The power electronics of an electric bus stand in its tail on one shelf, which we need designed.

Datum: shelf centre; x across, y rearward, in mm.
- Supports, all weldable steel with tops at one level: two cross tubes 40 wide at y = ±155, and side rails from x = ±996 to ±1,036.
- Body skins begin at x = ±1,036, a wall at y = -199 and pillars at y = 190.
- Three boxes of 28, 32 and 18 kg at x = -560, 40 and 620, each with four M8 threads underneath at ±110, ±110 from its centre.
- Coolant tank, 10 kg full, at (-880, 25): two M8 at ±80 in y.
- Switch, 1 kg, at (905, 95): two M8 at ±25 in y.
- Two 18 mm battery leads pass through at (940, 0), protected from chafing.
- Jolts of 3 g. 50 a year.

Every foot lies between the cross tubes, and the heavy boxes' feet are close to them, so a flat sheet is enough. I use 3 mm S235, laser cut to 2,040 x 350 mm with 10 mm corners and welded to the tubes.

A box's feet are 25 mm from the nearest tube's edge. The 32 kg box puts 235 N on each foot at 3 g, which is 5.9 N m. Spread over 50 mm of sheet, that is about 78 MPa. One foot of the tank is 80 mm from its tube, but it brings only about 150 N and the sheet shares it over a greater width.

The sheet laps 24 mm onto each side rail and stops 16 mm short of the skins. In y it clears the wall by 24 mm and the pillars by 15.

Sixteen holes of 9 mm let M8 bolts up from below. The bolt heads still clear the tubes. A 60 mm hole at (940, 0) takes a rubber grommet for both leads. All holes are cut in the same laser run as the outline, so the boxes need no drilling at assembly.

CAD program (CadQuery, mm):

```python
"""Equipment shelf. Here y is measured from the bus's front axle, so the shelf's centre lies at y = 5695; its underside is on z = 0."""

import cadquery as cq

SHELF_Y = 5695
SIDES = (1, -1)


def corners(x, y):
    return [(i * x, j * y) for i in SIDES for j in SIDES]


def spots(places, points):
    """Where the points of a foot fall in plan, for each place."""
    return [(x + px, y + py) for x, y in places for px, py in points]


BOX_FEET = corners(110, 110)
SMALL_FEET = [(0, -80), (0, 80)]
SHELF_UNITS = {"inverter": (-560, SHELF_Y), "distribution": (40, SHELF_Y), "converter": (620, SHELF_Y)}
MASTER_SWITCH, HEADER_TANK, SHORT_FEET = (905, 5790), (-880, 5720), [(0, -25), (0, 25)]
LOW_VOLTAGE_WAY, SHELF_T, SHELF_HOLE = (940, SHELF_Y), 3, 60

bolts = spots(SHELF_UNITS.values(), BOX_FEET) + spots([MASTER_SWITCH], SHORT_FEET) + spots([HEADER_TANK], SMALL_FEET)

result = (
    cq.Workplane("XY", origin=(0, SHELF_Y, 0))
    .rect(2040, 350)
    .extrude(SHELF_T)
    .edges("|Z")
    .fillet(10)
    .faces(">Z")
    .workplane(origin=(0, 0, SHELF_T))
    .pushPoints(bolts)
    .hole(9)
    .pushPoints([LOW_VOLTAGE_WAY])
    .hole(SHELF_HOLE)
)
```
